This part ends the upward travel of a saw's truck, which rocks 19.5° about the rear axle inside a fixed frame. In mm from the axle's centre:

- Truck: a 5 mm steel skirt, inner face 106 from the centreline. Its lower edge is 12 above the axle, and the deck above it, with a 5 bend radius inside, has its underside at 61.
- Frame: the left side's lower bar has its underside 25 below the axle. It lies 114 to 133 from the centreline and is drafted, so that it touches first at 127.
- A tube seat blocks the space from 113 ahead of the axle.
- At full depth the slab is about 88 below the axle's height at this part.
- Holding moment: 280 Nm about the axle, when the operator winds on hard at the top, and 410 Nm if the depth screw is freshly greased as well.
- 800 a year, in wet slurry.

The stop has to reach from inside the truck's skirt to underneath the frame bar, so it is an L-shaped hook. Its foot is cut to lie flat under the bar at exactly 19.5° of lift.

Set 74 mm ahead of the axle, it carries 280 / 0.074 = 3.8 kN. The bar touches 25 mm outboard of the leg's middle, which makes 95 Nm. A leg 56 x 8 mm sees 158 MPa, and 233 MPa across its two bolt holes. At 410 Nm the leg sees 139 Nm, which bends the surface across the holes to 342 MPa. That calls for S355, which yields at 355 MPa; the whole section only gives way at 216 Nm. The surface comes within 4% of yield, so the first hooks need a proof test. A 6 mm hook would bend: 410 Nm makes 133 Nm in it, and its section across the holes gives way at 121 Nm, about a tenth too little. A warning to operators would not save it.

It is laser cut and bent once, with an 8 mm inside radius, then zinc plated. Two 9 mm holes take M8 bolts through the skirt. The top edge stops 6 mm under the deck, clear of the deck's own bend. At full depth the foot still passes about 23 mm above the slab.

CAD program (CadQuery, mm):

```python
"""Up-stop. As it hangs at full lift, with its foot flat under the left side."""

import cadquery as cq

COLUMN_W = 50
SIDE_Y = 114
SIDE_T = 19
PLATE = 5
DECK_Z = 66
DECK_Y = 111
LIFT = 19.5  # from full depth to the up-stop
HOOK_X, HOOK_W, HOOK_T, HOOK_HOLES = 74, 56, 8, [(78, 40), (102, 40)]

leg, foot = DECK_Y - PLATE - HOOK_T / 2, -(COLUMN_W + HOOK_T) / 2
outer = (leg - HOOK_T / 2, foot - HOOK_T / 2)
inner = (leg + HOOK_T / 2, foot + HOOK_T / 2)
end = SIDE_Y + SIDE_T - 1

part = (
    cq.Workplane("YZ", origin=(HOOK_X, 0, 0))
    .polyline(
        [(outer[0], 100), outer, (end, outer[1]), (end, inner[1]), inner, (inner[0], 100)]
    )
    .close()
    .extrude(HOOK_W / 2, both=True)
)
part = part.edges(cq.selectors.NearestToPointSelector((HOOK_X, *inner))).fillet(HOOK_T)
part = part.edges(cq.selectors.NearestToPointSelector((HOOK_X, *outer))).fillet(2 * HOOK_T)

above = (
    cq.Workplane("XY", origin=(0, 0, DECK_Z - 2 * PLATE - 1))
    .box(400, 400, 50, centered=(True, True, False))
    .rotate((0, 0, 0), (0, 1, 0), -LIFT)
)
holes = (
    cq.Workplane("XZ")
    .pushPoints(HOOK_HOLES)
    .circle(9 / 2)
    .extrude(-200)
    .rotate((0, 0, 0), (0, 1, 0), -LIFT)
)

result = part.cut(above).cut(holes)
```
